A compression spring stands upright round a 10 mm rod, and an M10 nut, 16 across flats, holds its upper end down. Please design the seat between nut and spring.

Take the spring's upper end as the datum. The spring is 28 mm outside, of 2.4 mm wire, with closed ends; it needs centring so that it doesn't rub on the rod. The rod is threaded where the seat sits, and the seat must slide over that thread by hand. The force runs from 75 to about 160 N and changes each time a wheel meets a bump. The spot is open to dust and the odd splash from the wheel. Ten a year are needed.

The seat passes the force from a small nut out to a wider coil, thousands of times, beside a wheel. I turn it from 303 stainless bar, which needs no plating to survive there and doesn't creep under the nut as a plastic would.

A 28 mm flange, 3 mm thick, covers the whole coil. Below it a 22 mm sleeve enters the spring, whose inside is 28 - 2 × 2.4 = 23.2 mm, so it centres with 0.6 mm of play all round. The sleeve reaches 3 mm in, a little more than one wire, which holds the closed end coil without touching the working ones.

The 10.5 mm bore slides over the M10 thread. Two edges are eased by 0.5 mm: the sleeve's rim, to find the spring, and the bore's mouth on the nut side.

The part in CadQuery (millimetres):

```python
"""Load seat, drawn upside down: the nut bears on z = 0, the spring's upper end (the datum) lies at z = 3, and the sleeve points up."""

import cadquery as cq

LEAD_IN = 0.5  # chamfer of the sleeve's rim and the bore's mouth
CUP_SLEEVE = 22
LOAD_SPRING_D = 28
LOAD_SEAT_T, LOAD_SEAT_BORE = 3, 10.5

flange_d = LOAD_SPRING_D
flange_t = LOAD_SEAT_T
height = 2 * LOAD_SEAT_T
bore = LOAD_SEAT_BORE

result = (
    cq.Workplane("XY")
    .circle(flange_d / 2)
    .extrude(flange_t)
    .faces(">Z")
    .workplane()
    .circle(CUP_SLEEVE / 2)
    .extrude(height - flange_t)
    .faces(">Z")
    .edges()
    .chamfer(LEAD_IN)
    .faces(">Z")
    .workplane()
    .hole(bore)
    .faces("<Z")
    .edges(cq.selectors.RadiusNthSelector(0))
    .chamfer(LEAD_IN)
)
```
